A toy's steering differential needs a carrier. The datum is its centre, with the main axis through it.

- Two acetal cross axles, 4.8 mm over the tips, enter along the main axis and end 4.1 mm from the centre. The carrier rides on them.
- It holds three bevel gears, 13.4 mm across and 3.9 mm thick: one of PA6 on each axle and one acetal planet square to them. Their backs lie 8 mm from the centre.
- The planet turns on a steel peg, 3 x 10 mm. The outer 1.8 mm of the peg is knurled, 3.2 mm over the crests.
- Acetal gears of 20 teeth, module 1, turn the carrier at 28:20. Their axes cross the main axis at the centre, and their near faces are 12.1 mm from it.
- Neighbours stand 12.05 mm from the centre along the main axis.
- Torque peaks at 0.46 N m, at about 40 rpm, dry.
- The gears must go in by hand and stay visible. 40,000 a year.

One moulding combines cage and crown, so no joint has to pass the torque. PA6 suits it, because both the driving gears and the axles are acetal. The bevel gears on the axles are PA6 too, and their backs rub on the cage's ends. That is the poorer pair when dry, but at the peak each back presses with only 0.46 / 2 / 0.006 x tan 20° x sin 45° = 10 N, or 0.08 MPa.

The cage is 20 mm across and 23.8 mm long, and stays clear of the driving gears' faces. Windows of 16.1 mm on two sides let the three bevel gears in together and leave 0.05 mm behind each back. A block 7.8 mm thick stands between the axle ends, with 0.2 mm to each.

The peg goes through one bar into this block, so the planet is held at both ends. The hole is 2.91 mm, a 0.09 mm press; in the bar the knurl makes it 0.29 mm, and its bite keeps the peg from creeping out. At 0.46 N m the peg takes 0.46 / 0.006 = 77 N.

The 28 crown teeth sit at one end, 29.2 mm across. Their tooth force is 0.46 / 0.014 = 33 N.

The end bores are 4.9 mm wide and 3.85 mm long. In the injection mould two slides draw the windows and a third the peg's hole.

CAD program (CadQuery, mm):

```python
"""Differential carrier. The crown is at +Z, the windows open along Y, and the planet's peg is pressed through the +X bar into the middle block."""

import math
import cadquery as cq

U = 8
GAP = 0.1  # each part stands this far inside the toy's 8 mm grid
THICK = U - 2 * GAP  # of the block between the axles' ends
HOLE = 4.9
DRAFT = 0.55
SLOPE = math.tan(math.radians(DRAFT))
TIGHT = 0.09  # interference of the fits that nothing else holds
MOUTH = 0.3
BUSH = 7.2
BACKLASH = 0.2
LARGE_TEETH = 20
CROWN_TEETH = 28
BEVEL_THICK = 3.9
CROWN_D, CROWN_TOE, CROWN_BACK = 29.2, 24.4, 0.8
CAGE_D, CAGE_LONG, CAGE_WINDOW = 20, 3 * U - 2 * GAP, 2 * U + GAP
PEG = 3
PEG_LONG = 10


def polar(r, angle):
    return r * math.cos(math.radians(angle)), r * math.sin(math.radians(angle))


def turned(points):
    """A body of revolution from (radius, height) points about Z."""
    return cq.Workplane("XZ").polyline(points).close().revolve()


def gear_outline(teeth, cone, pressure, tip, root, thin=BACKLASH / 2):
    """Involute teeth of module 1, one of them on +X: the section of a bevel gear through its pitch circle."""
    lean, angle = math.radians(cone), math.radians(pressure)
    pitch = teeth / 2
    virtual = pitch / math.cos(lean)
    base = virtual * math.cos(angle)

    def flank(r):
        roll = math.acos(base / r)
        half = (math.pi / 2 - thin) / (2 * virtual) + math.tan(angle) - angle - math.tan(roll) + roll
        return r * math.cos(lean) / (1 - (r - virtual) * math.sin(lean) * math.tan(lean) / pitch), math.degrees(half / math.cos(lean))

    low, high = virtual - root, virtual + tip
    foot, middle, top = [flank(r) for r in (low, (2 * low + high) / 3, high)]
    step = 360 / teeth
    outline = cq.Workplane("XY").moveTo(*polar(foot[0], -foot[1]))
    for a in (k * step for k in range(teeth)):
        outline = (
            outline.threePointArc(polar(middle[0], a - middle[1]), polar(top[0], a - top[1]))
            .lineTo(*polar(top[0], a + top[1]))
            .threePointArc(polar(middle[0], a + middle[1]), polar(foot[0], a + foot[1]))
        )
        if a < 360 - 1.5 * step:
            outline = outline.lineTo(*polar(foot[0], a + step - foot[1]))
    return outline.close()


def coned(outline, pitch_z, z0, z1):
    """Teeth from z0 to z1 that have their true size at pitch_z and run toward the origin."""
    section = outline.translate((0, 0, pitch_z)).val()
    return cq.Workplane(obj=cq.Solid.makeLoft([section.scale(z / pitch_z) for z in (z0, z1)], True))


def cage_window(deep=U + 3):
    """Half the carrier's window, from y = 0 toward +Y."""
    mouth = CAGE_WINDOW + 2 * deep * SLOPE
    return cq.Workplane("XZ", origin=(0, deep, 0)).rect(mouth, mouth).extrude(deep, taper=DRAFT)


end, pitch_z, cone = CAGE_LONG / 2, LARGE_TEETH / 2, math.degrees(math.atan2(CROWN_TEETH, LARGE_TEETH))
face, back = CAGE_WINDOW / 2 + 0.15, CAGE_LONG / 2 - CROWN_BACK

crown = (
    coned(gear_outline(CROWN_TEETH, cone=cone, pressure=24, tip=0.8, root=1), pitch_z, face, back)
    .intersect(turned([(0, face), (CROWN_D / 2 - 0.03, face), (CROWN_D / 2, back), (0, back)]))
    .cut(turned([(CAGE_D / 2 - 1, face), (CROWN_TOE / 2, face), (CROWN_TOE / 2 - 0.6, face + 1.7), (CAGE_D / 2 - 1, face + 1.7)]))
    .union(cq.Workplane("XY", origin=(0, 0, back)).circle(CROWN_D / 2).extrude(CROWN_BACK))
)

window = cage_window()
cage = (
    turned([(0, -end), (CAGE_D / 2 - end * SLOPE, -end), (CAGE_D / 2 + end * SLOPE, end), (0, end)])
    .union(crown)
    .cut(window)
    .cut(window.mirror("XZ"))
)

# the block between the axles' ends
cage = cage.union(cq.Workplane("XY", origin=(-U / 2 - 0.2, 0, 0)).box(U + 0.4, 5.6, THICK))
cage = cage.cut(cq.Workplane("XY").pushPoints([(-U / 2, 2.8), (-U / 2, -2.8)]).box(U - 2.4, 4.4, THICK - 2.4))

# the peg's inner seat
cage = cage.union(cq.Workplane("YZ", origin=(U - BEVEL_THICK - 2 * GAP, 0, 0)).circle(PEG / 2 + 1.1).extrude(-(U / 2 + 0.4)))
cage = cage.cut(cq.Workplane("YZ", origin=(CAGE_D / 2 - PEG_LONG - GAP, 0, 0)).circle((PEG - TIGHT) / 2).extrude(PEG_LONG + 1))

for z in (end - 2, -end):
    cage = cage.cut(cq.Workplane("XY", origin=(0, 0, z)).circle(CAGE_D / 2 - 1.6).circle(BUSH / 2 + 0.2).extrude(2))

bore = turned([(0, U - GAP), (HOLE / 2, U - GAP), (HOLE / 2, end - MOUTH), (HOLE / 2 + MOUTH, end), (0, end)])
cage = cage.cut(bore).cut(bore.mirror("XY"))

result = cage
```
